A drone's satellite antenna stands on a thin mast, away from the power cables. This piece joins the two.
- Below: an upright tube, 7 outside diameter. The tube's end is the datum.
- Above: the antenna, a disc 100 across weighing 75 g, with a flat underside at least 80 across. It sits 5 above the tube's end, level, on the tube's axis.
- The antenna contains a compass, so nothing magnetic may be near it.
- Load: hard landings, taken as 10 g, or about 7 N.
- Outdoors, in dew and sun. 200 a year.

The compass rules out ordinary steel, and the round shape suits a lathe. I turn the head from 6061 bar, part it off and black anodise it.

A blind bore of 7.1 × 12 takes the mast with 0.05 of glue all round. That is π × 7 × 12 = 264 mm² of bond for 7 N. A 0.3 lead-in helps the tube enter. The solid 5 mm above the bore sets the antenna's height.

On top, a flange 44 across and 2 thick gives the antenna a level seat and 1,520 mm² of glue area. It stays well inside the flat underside. Below the flange the body narrows from 18 to 9 across, which saves mass at the top of a thin mast.

The part in FreeCAD (millimetres):

```python
"""Mast head. z = 0 is its lower end; the tube's end, the brief's datum, lies at z = 12."""

import FreeCAD as App
import Part
from FreeCAD import Vector

PIN_LEAD_IN = 0.3
MAST_D = 7
MAST_SEAT = 12
MAST_HEAD_D, MAST_HEAD_H = 44, 17
MAST_BORE = MAST_D + 0.1


def half_section(points):
    """The outline of a turned piece, as (radius, z)."""
    corners = [Vector(r, 0, z) for r, z in points]
    return Part.Face(Part.makePolygon(corners + corners[:1]))


MAST_HEAD_PROFILE = [(4.5, 0), (9, 12), (9, 15), (MAST_HEAD_D / 2, 15), (MAST_HEAD_D / 2, MAST_HEAD_H)]

head = half_section([(0, 0), *MAST_HEAD_PROFILE, (0, MAST_HEAD_H)]).revolve(Vector(0, 0, 0), Vector(0, 0, 1), 360)
bore = Part.makeCylinder(MAST_BORE / 2, MAST_SEAT)
lead_in = Part.makeCone(MAST_BORE / 2 + PIN_LEAD_IN, MAST_BORE / 2, PIN_LEAD_IN)

result = head.cut(bore).cut(lead_in).removeSplitter()
Part.show(result)
```
